- Job: close the back of a robotic hand's palm and carry what lies behind its core.
- Datum: the core's flat back. X runs toward the thumb, Y from the wrist to the fingers. Up to 8 mm of depth is free.
- A 1 mm circuit board lies on the core, with plugs standing 2.9 mm off it and loose motor wires beside them.
- At (-18.3, 6.7) a plug is pushed into the board from the other side with about 15 N. The solder legs there must stay clear.
- A command plug leaves at the wrist, at X = -6.
- Thumb detent, centred at (25, 21): a leaf 38.4 × 10 × 1.6 mm, its top 0.4 mm below the datum, with a bow spring 33.4 mm long and 3.2 mm high under it. The spring pushes with up to 68 N.
- Four 1 mm elastic cords run along the core's back from the fingers. Their 3 mm knots sit at (-20.5, 72.6), (2.3, 76.5), (23.8, 81.5) and (45.1, 79), and must be replaceable from outside.
- Screws of 2.2 × 9.5 mm pass through the cover from outside: five into the core, and two into the knuckle block, which carries the index and middle fingers and whose back is level with the core's. Those two stand at (35.5, 76.5) and (17, 84).
- 50 a year.

The spring under its leaf reaches 5.2 mm below the core, so a 7 mm cover leaves a 1.8 mm floor beneath it. Elsewhere the floor is 1.6 mm, with open room for plugs and wires.

The leaf lies on two ledges, one at each end. Two of the cover's screws stand beside the spring to take its 68 N.

A post rises from the floor to the board behind the supply plug. A notch, 5 mm wide, leaves the solder legs free while the post backs the board on three sides.

The elastics' slots and 3.8 mm knot pockets go right through, so a new cord is fitted without opening the hand.

It is printed in PETG on its outer face. The seven counterbores then open toward the bed, so each is roofed by two layers of bridges. Two pegs locate the cover on the core.

The part in build123d (millimetres):

```python
"""Back cover. Z = 0 is its outer face, and Z rises to the core's back at 7."""

from collections import namedtuple
from functools import cache
from math import atan2, degrees, radians, tan
from build123d import *

LOW = (Align.CENTER, Align.CENTER, Align.MIN)
HIGH = (Align.CENTER, Align.CENTER, Align.MAX)
ACROSS = Rot(90, 0, 0)
FAR = 150  # reach of a cutting body
LAYER = 0.2
LEAD_IN = 0.4
PALM_THICK = 22
CORE_BOTTOM, CORE_TOP = 7, 18.4  # joints of the plate stack
PIVOT_LEVEL = 14
PALM_OUTLINE = [(-30.3, -0.5), (30.5, -0.5), (38.5, 9), (56.5, 101), (-29, 101)]
CORNER_R, FACE_BEVEL, BACK_EDGE_BEVEL = 1.5, 0.6, 1.2
WEBS = [(-10, 76), (13, 77), (35, 78.5)]  # where the valleys between the knuckles begin
VALLEY_SLOPE = 30
PLATE_SETBACK = 5.4  # the plate ends this far before each knuckle pin, in a blunt edge
COVER_CORNER = 53.4
COVER_SCREWS = [(-26.2, 10.6), (16, 6.5), (34.5, 37), (-5, 77), (41, 60)]  # two stand beside the ratchet's spring
BLOCK_SCREWS = [(35.5, 76.5), (17, 84)]
COVER_PEGS = [(34.5, 11), (33.5, 61)]
PEG_D = 3
PEG_H = 1.6
COVER_FLOOR = 1.6
COVER_ROOM = [(-28, 2), (14.4, 2), (14.4, 43), (32, 43), (32, 16), (37.5, 16), (48.6, 73), (31, 73), (31, 77.5), (13, 77.5), (13, 82), (6, 82),
              (6, 73), (-9, 73), (-9, 79), (-16.5, 79), (-16.5, 68), (-27.4, 68)]
COVER_POCKETS = [(34.5, 83, 13, 5)]  # middle and size
BOSS_D = 6.6
CORE_POCKETS = [(-17.7, 29, 6, 7.6), (-8.7, 29, 5, 7.6), (-24.4, 56.8, 6, 16.6), (-15, 61, 6.2, 25), (15.5, 39.2, 4.2, 9.6), (26.5, 40.2, 6, 5.6), (35, 67, 6, 6)]  # middles and sizes
SCREW_D = 2.2
CLEARANCE_D = 2.6
SINK_D = 4.7
COVER_SINK = 4
Hinge = namedtuple("Hinge", "ball side pin lip sweep elastic")
THICK_PIN = 3
KNUCKLE = Hinge(6.2, 3.4, THICK_PIN, 8.8, 90, PIVOT_LEVEL - CORE_BOTTOM)
TONGUE = 7
SIDE_PLAY, SOCKET_PLAY, PIN_PLAY = 0.3, 0.35, 0.25
CHEEK_PROUD, CHEEK_GAP = 0.2, 1.1
SEAM = 0.9  # the butt faces touch only behind the tongue
LINE_D = 0.6
ELASTIC_GROOVE = 1.4
KNOT_POCKET = 3.8
KNOT_DEPTH = 3.4
PALM_KNOT = 11
Section = namedtuple("Section", "width top back crown bevel")
Digit = namedtuple("Digit", "inner middle tip rest bend root joint neck")
ROOT, JOINT, NECK = Section(17, 7.8, 9.4, 6.8, 2.6), Section(16.2, 6.4, 8.4, 6, 2.6), Section(15.5, 7, 8.4, 5.5, 4.5)
LONG = Digit(53.5, 32, 30, 27, 29, ROOT, JOINT, NECK)
MEDIUM = Digit(51, 28, 30, 27, 29, ROOT, JOINT, NECK)  # the index finger's outer link is the ring finger's
SHORT = Digit(44.5, 24, 30, 34, 28, ROOT._replace(width=16.4), JOINT._replace(width=15.4), Section(15, 6.6, 8.4, 5.5, 4.5))
Finger = namedtuple("Finger", "size x y fan")
FINGERS = {"little": Finger(SHORT, -22, 83.5, -8), "ring": Finger(MEDIUM, 1.5, 87.5, -4), "middle": Finger(LONG, 24, 92.5, 1), "index": Finger(MEDIUM, 46, 90, 4.5)}
SWING_X = 25
SWING_LEVEL = 18
BALL_R, BASE_FROM, BASE_TO, BAY_PLAY, MOUND_PLAY = 11, 5.6, 31, 0.4, 0.6  # the mound ends in a ball round the swing pin, which fills its socket at every setting
Mound = namedtuple("Mound", "x foot crest face heel_width heel crown_width crown under bevel")
MOUND = [Mound(0, 4, 32, BALL_R, 7, 12.5, 9, 9.6, 0.6, 0.6),
         Mound(4, 4, 32.2, 11.2, 7, 12.5, 9.1, 10, 0.6, 0.6),
         Mound(8, 4, 33.6, 12.5, 7, 12.5, 9.7, 11, 0.8, 1),
         Mound(12, 4, 36.2, 14.6, 7.2, 12.5, 10.4, 12, 1.2, 2.2),
         Mound(17, 5.4, 39, 17.4, 7.2, 12.5, 11, 13, 2, 3.8),
         Mound(23, 9.4, 41.6, 20.2, 6.8, 11.5, 11, 13, 3, 4.8),
         Mound(30, 14.6, 44, 22.5, 5.8, 9.5, 10.6, 11.5, 4.4, 4.8),
         Mound(37, 19.8, 46.4, 24.2, 4.8, 7.5, 9.8, 9, 5.6, 4),
         Mound(45, 25.6, 49.4, 25.9, 4, 5.8, 9.2, 7, 6.6, 3.2),
         Mound(54, 32.2, 53, 27.8, 3.6, 5, 9.2, 6.8, 6.8, 2.6)]
REST_DEPTH = 3.5
REST_SLOPE = 14
STOP_FROM = 24.6
BAY_SIDE = [(8, BASE_FROM - BAY_PLAY), (12, 1), (30, 1), (30, 45), (17, 39.5), (9, 35), (5.4, BASE_TO + BAY_PLAY)]  # the room under the mound
LEAF_LENGTH = 38.4
LEAF_WIDTH = 10
LEAF_THICK = 1.6
LEAF_PLAY = 0.4
LEAF_SEAT = 2.1
LEAF_Y = 21
LEAF_LEDGE = CORE_BOTTOM - LEAF_PLAY - LEAF_THICK
SPRING_HEIGHT = 3.2
MOTOR_H = 10
MOTOR_LEVEL = CORE_TOP - MOTOR_H / 2
MOTORS = {"thumb": (0.5, 40.5, 0), "index": (32, 49.5, -10), "middle": (19, 68, 0), "ring": (-16, 17.5, 180)}  # gearbox face and heading
DRUM_D, PAIR_DRUM_D, DRUM_WIDTH = 6.6, 8, 1.6  # as small as gives the whole stroke within one turn
FLANGE_THICK = 0.8
HUB_D = 7
SPOOL_START = 1.8
HUB_FROM = 2 * FLANGE_THICK + DRUM_WIDTH
DRUM_AT = SPOOL_START + HUB_FROM / 2
LINE_LEVEL, WAY_WIDTH, WAY_FROM, WAY_TO, WAY_END = 19.1, 2.2, 16.8, 20.4, 5
GUIDE_D = 3
GUIDE_LENGTH = 10
THUMB_LINE_Y = 29
GUIDE_REACH = (GUIDE_D + LINE_D) / 2
GUIDE = (MOTORS["thumb"][0] + DRUM_AT + GUIDE_REACH, THUMB_LINE_Y + GUIDE_REACH)
RING_GUIDE_SETBACK, RING_GUIDE_TOP = 9.2, 20.2
LIFTER = (*CORE_POCKETS[0][:2], LINE_LEVEL - GUIDE_REACH)  # a lying pin carries the pair's line clear over the thumb's motor
BALANCER_WIDTH = 8.4
BALANCER_LENGTH = 7.8
BALANCER_PLAY = 0.3
BALANCER_TAIL = 3  # its sloping tail runs out over the thumb's motor
BALANCER_TRAVEL = 23.4
TRACK_X, TRACK_FROM, TRACK_FLOOR = -15, 44.4, 15.4
BALANCER_Y = TRACK_FROM + BALANCER_TRAVEL + BALANCER_LENGTH  # its front, with the fingers open
LOOP_R = 2.4
BOARD_THICK = 1
COMMAND_SOCKET, PORT_WIDTH = (-6, 0.2, 180), 10  # on a tab of the board, so that its plug stands out of the wrist
SOCKET_HEIGHT = 2.9
INLET = (-18.3, 6.7)
INLET_SIZE = (5.9, 4.5, 6)
INLET_POST_WIDTH, INLET_NOTCH_WIDTH, INLET_NOTCH_DEPTH = 9, 5, 3.4  # a post of the cover backs the board there, on three sides of the socket's legs
SWING_SEAT = Pos(SWING_X, 0, SWING_LEVEL) * Rot(-90, 0, 0)
REST = Pos(Y=REST_DEPTH) * Rot(0, 0, -REST_SLOPE)


def at(frame, x=0, y=0, z=0):
    return (frame * Pos(x, y, z)).position


def knuckle_seat(finger):
    return Pos(finger.x, finger.y, PIVOT_LEVEL) * Rot(0, 0, 90 - finger.fan)


def drive_seat(name):
    x, y, heading = MOTORS[name]
    return Pos(x, y, MOTOR_LEVEL) * Rot(0, 0, heading)


def socket_seat(x, y, heading):
    return Pos(x, y, CORE_BOTTOM - BOARD_THICK) * Rot(0, 0, heading) * Rot(0, 180, 0)


def palm_mouth(name):
    return at(knuckle_seat(FINGERS[name]), -WAY_END, 0, LINE_LEVEL - PIVOT_LEVEL)


def ring_guide():
    """The pin that turns the pair's line into the ring finger."""
    return at(knuckle_seat(FINGERS["ring"]), -RING_GUIDE_SETBACK, GUIDE_REACH, RING_GUIDE_TOP - PIVOT_LEVEL)


def wind_radius(name):
    return ((PAIR_DRUM_D if name == "ring" else DRUM_D) + LINE_D) / 2


def spool_top(name):
    return at(drive_seat(name), DRUM_AT, 0, wind_radius(name))


@cache
def spindle(hinge, width, play=0):
    half = width / 2 + CHEEK_PROUD
    with BuildPart() as part:
        with BuildSketch():
            with BuildLine():
                ThreePointArc((hinge.side + play, -half), (hinge.ball + play, 0), (hinge.side + play, half))
                Polyline((hinge.side + play, half), (0, half), (0, -half), (hinge.side + play, -half))
            make_face()
        revolve(axis=Axis.Y)
    return part.part


@cache
def hinge_relief(hinge, width, way, fork):
    """What a link gives up at a hinge: all beyond its V face and butt face, and the socket of the other link's knuckle."""
    reach = FAR / 4
    with BuildPart() as socket:
        add(spindle(hinge, width, SOCKET_PLAY))
        if fork:
            Box(FAR, TONGUE + 2 * SIDE_PLAY, FAR, mode=Mode.INTERSECT)
        else:
            Cylinder(hinge.side + CHEEK_GAP, FAR, rotation=(90, 0, 0))
            Box(FAR, TONGUE, FAR, mode=Mode.SUBTRACT)
    with BuildPart() as part:
        with BuildSketch(Plane.XZ):
            corners = [(0, 0), (way * reach * tan(radians(hinge.sweep / 2)), reach), (-way * reach, reach), (-way * reach, -reach), (0, -reach)]
            Polygon(*corners[::way], align=None)
        extrude(amount=FAR / 2, both=True)
        if fork:
            with Locations(*[(0, side * (reach + TONGUE / 2 + SIDE_PLAY), 0) for side in (-1, 1)]):
                Box(2 * SEAM, 2 * reach, reach, align=HIGH)
        add(socket.part)
    return part.part


def elastic_way(start, end, knot=False, below=4):
    """A groove along X in a back that lies on Z = 0. Each end is a place and a depth; the knot's pocket is at the second."""
    near, far = sorted((start, end))
    with BuildPart() as part:
        with BuildSketch(Plane.XZ):
            Polygon((near[0], -below), (far[0], -below), far, near, align=None)
        extrude(amount=ELASTIC_GROOVE / 2, both=True)
        if knot:
            with Locations((end[0], 0, -below)):
                Cylinder(KNOT_POCKET / 2, max(KNOT_DEPTH, end[1]) + below, align=LOW)
    return part.part


@cache
def screw_sink(through, bridged=False, d=SINK_D, hole=CLEARANCE_D):
    """The counterbore over a screw's seat at Z = 0, and its hole. One that opens toward the print bed is roofed by two layers of bridges."""
    with BuildPart() as part:
        Cylinder(d / 2, CORE_BOTTOM, align=LOW)
        if bridged:
            gap = max(hole, SCREW_D) + 0.1
            with BuildSketch():
                Circle(d / 2)
                Rectangle(d + 1, gap, mode=Mode.INTERSECT)
            extrude(amount=-LAYER)
            Box(gap, gap, 2 * LAYER, align=HIGH)
        Cylinder(hole / 2, through, align=HIGH)
    return part.part


def mound_curves(row, grow=0):
    """The heel, the face and the crown of one section, as (Y, Z): from the foot round the palm side to the crest."""
    face, foot, crest = -row.face - grow, row.foot - grow, row.crest + grow
    heel, crown, apex = row.foot + row.heel, row.crest - row.crown, row.crown_width - row.face
    Bezier((face + row.heel_width, foot), (face + 0.4 * row.heel_width, foot + 0.38 * row.heel), (face, heel - 0.4 * row.heel), (face, heel))
    Line((face, heel), (face, crown))
    Bezier((face, crown), (face, crest - 0.45 * row.crown), (apex - 0.5 * row.crown_width, crest), (apex, crest))
    return (face + row.heel_width, foot), (apex, crest)


def ball_section(grow=0):
    """Half of the ball, in the plane of the mound's first section."""
    with BuildSketch(Plane.YZ) as sketch:
        with BuildLine():
            start, end = mound_curves(MOUND[0], grow)
            Polyline(end, (0, end[1]), (0, start[1]), start)
        make_face()
    return sketch.sketch


@cache
def thumb_ramp():
    """The room under the thumb's mound. Its floor is the open stop."""
    with BuildPart() as part:
        with BuildSketch(Plane.XZ):
            Polygon((0, BASE_FROM - BAY_PLAY), *BAY_SIDE, (0, BASE_TO + BAY_PLAY), align=None)
        extrude(amount=PALM_THICK, both=True)
        split(bisect_by=Plane(REST * Pos(Y=LAYER / 2) * ACROSS), keep=Keep.TOP)  # the base lies on the crests of the layers
    return SWING_SEAT * part.part


def thumb_socket():
    """The room of the mound's ball. The shelf at its far end is the closed stop."""
    with BuildPart() as part:
        revolve(ball_section(BAY_PLAY), Axis.Z)
        with BuildSketch(Plane.XY.offset(STOP_FROM + BAY_PLAY)):
            Rectangle(FAR, FAR, align=(Align.MIN, Align.CENTER))
            Circle(REST_DEPTH + BAY_PLAY, mode=Mode.SUBTRACT)
        extrude(amount=FAR, mode=Mode.SUBTRACT)
        extrude(Rot(0, 0, -90) * ball_section(MOUND_PLAY), amount=PALM_THICK, dir=(0, -1, 0))
        with Locations((0, 0, BASE_FROM - BAY_PLAY)):
            Box(FAR, FAR, BASE_TO - BASE_FROM + 2 * BAY_PLAY, align=LOW, mode=Mode.INTERSECT)
    return SWING_SEAT * part.part


def finger_lines():
    """The straight runs of line between plate and core, each from behind its spool; the thumb's from its guide pin.
    The pair's swings sideways as the balancer slides, so it has a run to each end of the travel."""
    ends = [(name, palm_mouth(name)) for name in ("index", "middle")] + [("ring", Vector(TRACK_X, TRACK_FROM + travel, LINE_LEVEL)) for travel in (0, BALANCER_TRAVEL)]
    thumb = (Vector(GUIDE[0] + GUIDE_D, THUMB_LINE_Y), Vector(SWING_X - BALL_R / 2, THUMB_LINE_Y))
    return [thumb, *[(spool_top(name) - (end - spool_top(name)).normalized() * HUB_D / 2, end) for name, end in ends]]


def track_side(rear, front, floor, top):
    """The side view of the balancer, and of its track."""
    return [(front, floor), (front, top), (rear, top), (rear, floor + BALANCER_TAIL), (rear + BALANCER_TAIL, floor)]


def line_ways():
    """Channels for the lines, the fan in which the pair's line swings as the balancer slides, and the cradle of the lying pin."""
    little, guide, rear = palm_mouth("little"), ring_guide(), TRACK_FROM + BALANCER_TAIL
    past_guide = guide + Vector(GUIDE_REACH, -0.5)
    with BuildPart() as part:
        with BuildSketch(Plane.XY.offset(WAY_FROM)):
            for start, end in [*finger_lines(), (past_guide, palm_mouth("ring"))]:
                run = Vector(end.X - start.X, end.Y - start.Y)
                with Locations(((start.X + end.X) / 2, (start.Y + end.Y) / 2)):
                    SlotCenterToCenter(run.length + 1, WAY_WIDTH, rotation=degrees(atan2(run.Y, run.X)))
            left, right = little.X - WAY_WIDTH / 2, little.X + WAY_WIDTH / 2
            Polygon((TRACK_X - LOOP_R - 1, rear), (TRACK_X + LOOP_R + 1, rear), (past_guide.X + 0.6, past_guide.Y - 1.2), (past_guide.X, guide.Y), (guide.X, guide.Y),
                    (TRACK_X, BALANCER_Y - 0.5), (right, little.Y + 1.5), (left, little.Y + 1.5), (left, little.Y - 1), align=None)
            with Locations((guide.X, guide.Y)):
                Circle(GUIDE_D / 2 + PIN_PLAY)
        extrude(amount=WAY_TO - WAY_FROM)
        with BuildSketch(Plane.YZ.offset(TRACK_X)):
            Polygon(*track_side(TRACK_FROM, BALANCER_Y, TRACK_FLOOR, WAY_TO), align=None)
        extrude(amount=BALANCER_WIDTH / 2 + BALANCER_PLAY, both=True)
        with Locations(Pos(LIFTER) * Pos(Z=-GUIDE_D / 2)):
            Box(GUIDE_LENGTH + 2 * PIN_PLAY, GUIDE_D + PIN_PLAY, GUIDE_D + LAYER, align=LOW)
    return part.part


@cache
def palm_skin():
    """The whole palm with its four knuckle seats; plate, core, block and cover are cut from it."""
    bounds = [-FAR / 2, *[x for x, _ in WEBS], FAR / 2]
    with BuildPart() as part:
        with BuildSketch() as outline:
            Polygon(*PALM_OUTLINE, align=None)
            fillet(outline.vertices(), CORNER_R)
        extrude(amount=PALM_THICK)
        chamfer(part.edges().group_by(Axis.Z)[-1], FACE_BEVEL)
        chamfer(part.edges().group_by(Axis.Z)[0], BACK_EDGE_BEVEL)
        for finger, left, right in zip(FINGERS.values(), bounds, bounds[1:]):
            with BuildPart(mode=Mode.SUBTRACT):
                add(knuckle_seat(finger) * hinge_relief(KNUCKLE, finger.size.root.width, -1, False))
                with BuildSketch(Plane(knuckle_seat(finger) * Rot(90, 0, 0))):
                    back = -finger.size.root.back
                    Polygon((0, back), (-CORE_BOTTOM, back - CORE_BOTTOM), (0, back - CORE_BOTTOM), align=None)  # the back falls to the finger's
                extrude(amount=FAR / 2, both=True)
                with Locations(knuckle_seat(finger) * Pos(Z=CORE_TOP - PIVOT_LEVEL)):
                    Box(2 * PLATE_SETBACK, FAR, FAR, align=LOW)
                with Locations(((left + right) / 2, finger.y, 0)):
                    Box(right - left, FAR, FAR, mode=Mode.INTERSECT)
        for x, y in WEBS:
            with BuildSketch(Plane(Pos(x, y, PALM_THICK) * Rot(-90 - VALLEY_SLOPE, 0, 0))):
                Polygon((0, 0), (-7, -7), (7, -7), align=None)
            extrude(amount=PALM_THICK, mode=Mode.SUBTRACT)
        add([thumb_socket(), thumb_ramp(), line_ways()], mode=Mode.SUBTRACT)
    return part.part


def add_palm_layer(bottom, top):
    add(palm_skin())
    with Locations((0, FAR / 4, bottom)):
        Box(FAR, FAR, top - bottom, align=LOW, mode=Mode.INTERSECT)


def back_screw_seats(places, level=COVER_SINK):
    return [Pos(x, y, level) * Rot(180, 0, 0) for x, y in places]


def add_pegs(places, level):
    with BuildPart() as peg:
        Cylinder(PEG_D / 2, PEG_H, align=LOW)
        chamfer(peg.edges().sort_by(Axis.Z)[-1], LEAD_IN)
    add([Pos(x, y, level) * peg.part for x, y in places])


def cut_pockets(pockets, floor, roof=PALM_THICK):
    with BuildSketch(Plane.XY.offset(floor)) as plan:
        for x, y, width, length in pockets:
            with Locations((x, y)):
                RectangleRounded(width, length, 1.5)
    extrude(plan.sketch, amount=roof - floor, mode=Mode.SUBTRACT)


with BuildPart() as part:
    add_palm_layer(-1, CORE_BOTTOM)
    split(bisect_by=Plane.YZ.offset(COVER_CORNER), keep=Keep.BOTTOM)
    with BuildSketch(Plane.XY.offset(COVER_FLOOR)) as room:
        Polygon(*COVER_ROOM, align=None)
        fillet(room.vertices(), 1)
        with Locations(*COVER_SCREWS, *COVER_PEGS):
            Circle(BOSS_D / 2, mode=Mode.SUBTRACT)
    extrude(amount=CORE_BOTTOM, mode=Mode.SUBTRACT)
    cut_pockets(COVER_POCKETS, COVER_FLOOR)
    with BuildSketch(Plane.XY.offset(COVER_FLOOR)):  # the post that takes the push of the inlet plug; it stands against the wrist wall
        x, end = INLET[0], INLET[1] + INLET_SIZE[1] / 2
        with Locations((x, end)):
            RectangleRounded(INLET_POST_WIDTH, end, 0.6, align=(Align.CENTER, Align.MAX))
            RectangleRounded(INLET_NOTCH_WIDTH, 2 * INLET_NOTCH_DEPTH, 1, mode=Mode.SUBTRACT)
    extrude(amount=CORE_BOTTOM - BOARD_THICK - COVER_FLOOR)
    with Locations((SWING_X, LEAF_Y, LEAF_LEDGE)):  # the ratchet's seat, and under it the room of its spring
        Box(LEAF_WIDTH + LEAF_PLAY, LEAF_LENGTH + LEAF_PLAY, CORE_BOTTOM, align=LOW, mode=Mode.SUBTRACT)
        Box(LEAF_WIDTH + LEAF_PLAY, LEAF_LENGTH - 2 * LEAF_SEAT, SPRING_HEIGHT, align=HIGH, mode=Mode.SUBTRACT)
    with BuildSketch(Plane.XY.offset(CORE_BOTTOM - LEAD_IN)):
        with Locations((SWING_X, LEAF_Y)):
            Rectangle(LEAF_WIDTH + LEAF_PLAY, LEAF_LENGTH + LEAF_PLAY)
    extrude(amount=2 * LEAD_IN, taper=-40, mode=Mode.SUBTRACT)
    with Locations(socket_seat(*COMMAND_SOCKET) * Pos(Z=-BOARD_THICK)):  # port for the command socket
        Box(PORT_WIDTH, PORT_WIDTH, BOARD_THICK + SOCKET_HEIGHT + 0.5, align=LOW, mode=Mode.SUBTRACT)
    for finger in FINGERS.values():  # slots right through: the elastics lie against the core, and their knots go in from the back
        add(knuckle_seat(finger) * Pos(Z=-finger.size.root.back) * elastic_way((2, CORE_BOTTOM), (-PALM_KNOT, CORE_BOTTOM), knot=True, below=CORE_BOTTOM), mode=Mode.SUBTRACT)
    add([seat * screw_sink(CORE_BOTTOM, True) for seat in back_screw_seats(COVER_SCREWS + BLOCK_SCREWS)], mode=Mode.SUBTRACT)
    add_pegs(COVER_PEGS, CORE_BOTTOM)

result = part.part
```
